Under the port solar panel of a survey boat, a tub must keep battery and electronics out of the spray and give the panel's gasket a seat; four are needed a year. With x forward from midships, y out from the centre line and heights from the keel, its room is x ±275 and y 243 to 727 mm, above 368 mm; the gasket's plane passes 489 mm high at y 479 and falls outward at 23.5°, with M5 panel screws at x ±258 and 150 mm up and down the slope from there. Inside its 25 mm wide frame the panel is hollow to 24 mm above that plane, save for a junction box about x −170. The tub's rim is glued onto 10 mm cleats at its ends and, from y 713 outward, onto a sheer clamp with 8 mm scuppers at x ±255, y 720. It carries a 3 kg battery assembly, 189 × 85 mm and 190 mm high over its terminals, which end at y 346, and 174 mm over the rest, on M5 screws at x 48 and 152, y 342; a case of 270 × 120 × 85 mm on M4 screws at x −133 and 103, y 515; an M22 isolator in the inboard wall at x −165, height 510; and a 25 mm cable grommet in each end wall at y 515, height 420.

A deep tub with a sloping rim, four times a year, calls for a one-sided tool. I vacuum-form it in ASA with a 3.7 mm wall and trim it square. That wall is a mean: the sheet stretches to about 1.6 times its area, so it starts 6 mm thick, and the deep walls come out thinner.

The floor lies level at 373 mm and measures 456 × 394 mm. Under the sloping rim the tub is about 200 mm deep inboard and 27 mm outboard, so the tall battery stands inboard and the low case outboard. Both still rise past the rim's plane into the panel's hollow, where the battery clears the glass by about 10 mm and the case by about 14 mm. Walls have 3° of draft to leave the tool. Upright corners have 20 mm radii, the floor's edge 10 mm and the rim 9 mm, which limits thinning.

The rim is one flat plane, so the gasket is squeezed evenly. Its ends and its inboard edge are trimmed 0.18 mm short of the recess for glue.

All holes are drilled after forming, as the sheet can't form them. Besides those for the fittings, two 8 mm drains go through the floor near its outboard edge. Two more at the low edge of the rim let rain out of the panel's recess.

CAD program (CadQuery, mm):

```python
"""Port well, x forward and y outboard. Its holes are first placed in the boat's axes, x aft and y to starboard, then turned half round."""

import math
import cadquery as cq

WELL_WALL = 3.7
DRAFT = 3
SEAM = 0.18
RECESS_X = 275
LEDGE_Z = 592
PANEL_W = 510
PANEL_H = 25
PANEL_SLOPE = 23.5
PANEL_Y, PANEL_Z = 724, 414  # the panel's lower top edge
REBATE_Y, GASKET_GAP = (243, 727), 4
WELL_X, WELL_Y, WELL_Z, WELL_R, RIM_R = 228, (290, 684), 373, 10, 9  # at its floor
PANEL_SCREWS = [(x, y) for x in (-258, 258) for y in (-150, 150)]
CASE_AT = (-15, 515)
CASE_SCREWS = [(-118, 0), (118, 0)]
BATTERY_AT = (-100, -342)
PAN_SCREW_X = 52
GROMMET_D, GROMMET_Z = 25, 420
DRAIN_D, DRAIN, SCUPPER = 8, (195, 655), (255, 720)  # drains in a well's floor; scuppers from the foot of a panel's rebate down through the sheer clamp
ISOLATOR_X, FITTING_Z = 165, 510
CLEAR_4 = 4.5
CLEAR_5 = 5.5
SIDES = (1, -1)  # stern, bow

SLOPE_SIN = math.sin(math.radians(PANEL_SLOPE))
SLOPE_COS = math.cos(math.radians(PANEL_SLOPE))

# The middle of the flange on which the panel's gasket lies
SEAT_Y = PANEL_Y - PANEL_W / 2 * SLOPE_COS - (PANEL_H + GASKET_GAP) * SLOPE_SIN
SEAT_Z = PANEL_Z + PANEL_W / 2 * SLOPE_SIN - (PANEL_H + GASKET_GAP) * SLOPE_COS


def tan(degrees):
    return math.tan(math.radians(degrees))


def seat_z(y):
    """Height of the flange on which the panel's gasket lies."""
    return SEAT_Z - (y - SEAT_Y) * tan(PANEL_SLOPE)


def bed_z(y):
    """Height of the bed on which that flange is bonded."""
    return seat_z(y) - (WELL_WALL + SEAM) / SLOPE_COS


def well_body(wall=0.0):
    """The room in and over the well, which is also its forming tool; with wall, down to the well's underside."""
    past, top = 10, LEDGE_Z + 20
    grow = wall - wall * tan(DRAFT)
    y0, y1 = REBATE_Y[0] - past, REBATE_Y[1] + past
    above = (
        cq.Workplane("YZ")
        .workplane(offset=-RECESS_X - past)
        .polyline([
            (y0, seat_z(y0) - wall / SLOPE_COS),
            (y1, seat_z(y1) - wall / SLOPE_COS),
            (y1, top),
            (y0, top),
        ])
        .close()
        .extrude(2 * (RECESS_X + past))
    )

    length = 2 * (WELL_X + grow)
    width = WELL_Y[1] - WELL_Y[0] + 2 * grow
    height = LEDGE_Z - WELL_Z
    flare = 2 * height * tan(DRAFT)
    well = (
        cq.Workplane("XY", origin=(0, sum(WELL_Y) / 2, WELL_Z - wall))
        .rect(length, width)
        .workplane(offset=height)
        .rect(length + flare, width + flare)
        .loft()
        .edges("not(<Z or >Z)")
        .fillet(2 * WELL_R + wall)
        .faces("<Z")
        .edges()
        .fillet(WELL_R + wall)
        .union(above)
    )

    # round the rim where the well opens through the sloping flange
    flange = well.faces(cq.selectors.DirectionSelector(cq.Vector(0, -SLOPE_SIN, -SLOPE_COS))).val()
    return well.newObject(flange.innerWires()[0].Edges()).fillet(RIM_R - wall)


def facing(at, way, x_dir=None):
    """A workplane whose z axis points this way."""
    return cq.Workplane(cq.Plane(origin=at, xDir=x_dir, normal=way))


def bores(upper_face, points, d):
    """Cutters through the wall under a workplane on the well's upper face."""
    return (
        upper_face.workplane(offset=-1.5 * WELL_WALL)
        .pushPoints(points)
        .circle(d / 2)
        .extrude(3 * WELL_WALL)
    )


def well_holes():
    """Cutters for the port well's holes, in the boat's axes."""
    floor = cq.Workplane("XY", origin=(0, 0, WELL_Z))
    panel_up = (0, -SLOPE_SIN, SLOPE_COS)
    inner_wall = facing(
        (ISOLATOR_X, -(WELL_Y[0] - (FITTING_Z - WELL_Z) * tan(DRAFT)), FITTING_Z),
        (0, -1, tan(DRAFT)),
    )
    panel_seat = facing((0, -SEAT_Y, SEAT_Z), panel_up, (-1, 0, 0))
    rebate_foot = facing((0, -SCUPPER[1], bed_z(SCUPPER[1])), panel_up, (1, 0, 0)).workplane(offset=WELL_WALL + SEAM)

    holes = [
        bores(inner_wall, [(0, 0)], 22.5),
        bores(floor, [(BATTERY_AT[0] + end * PAN_SCREW_X, BATTERY_AT[1]) for end in SIDES], CLEAR_5),
        bores(panel_seat, PANEL_SCREWS, CLEAR_5),
        bores(floor, [(-CASE_AT[0] - x, -CASE_AT[1] - y) for x, y in CASE_SCREWS], CLEAR_4),
        bores(floor, [(end * DRAIN[0], -DRAIN[1]) for end in SIDES], DRAIN_D),
        bores(rebate_foot, [(end * SCUPPER[0], 0) for end in SIDES], DRAIN_D),
    ]
    for end in SIDES:
        end_wall = facing(
            (end * (WELL_X + (GROMMET_Z - WELL_Z) * tan(DRAFT)), -CASE_AT[1], GROMMET_Z),
            (-end, 0, tan(DRAFT)),
        )
        holes.append(bores(end_wall, [(0, 0)], GROMMET_D))
    return holes


tub = (
    cq.Workplane("XY", origin=(0, (REBATE_Y[0] + SEAM + REBATE_Y[1]) / 2, 0))
    .rect(2 * (RECESS_X - SEAM), REBATE_Y[1] - REBATE_Y[0] - SEAM)
    .extrude(LEDGE_Z)
    .intersect(well_body(WELL_WALL))
    .cut(well_body())
)
for hole in well_holes():
    tub = tub.cut(hole.rotate((0, 0, 0), (0, 0, 1), 180))

result = tub
```
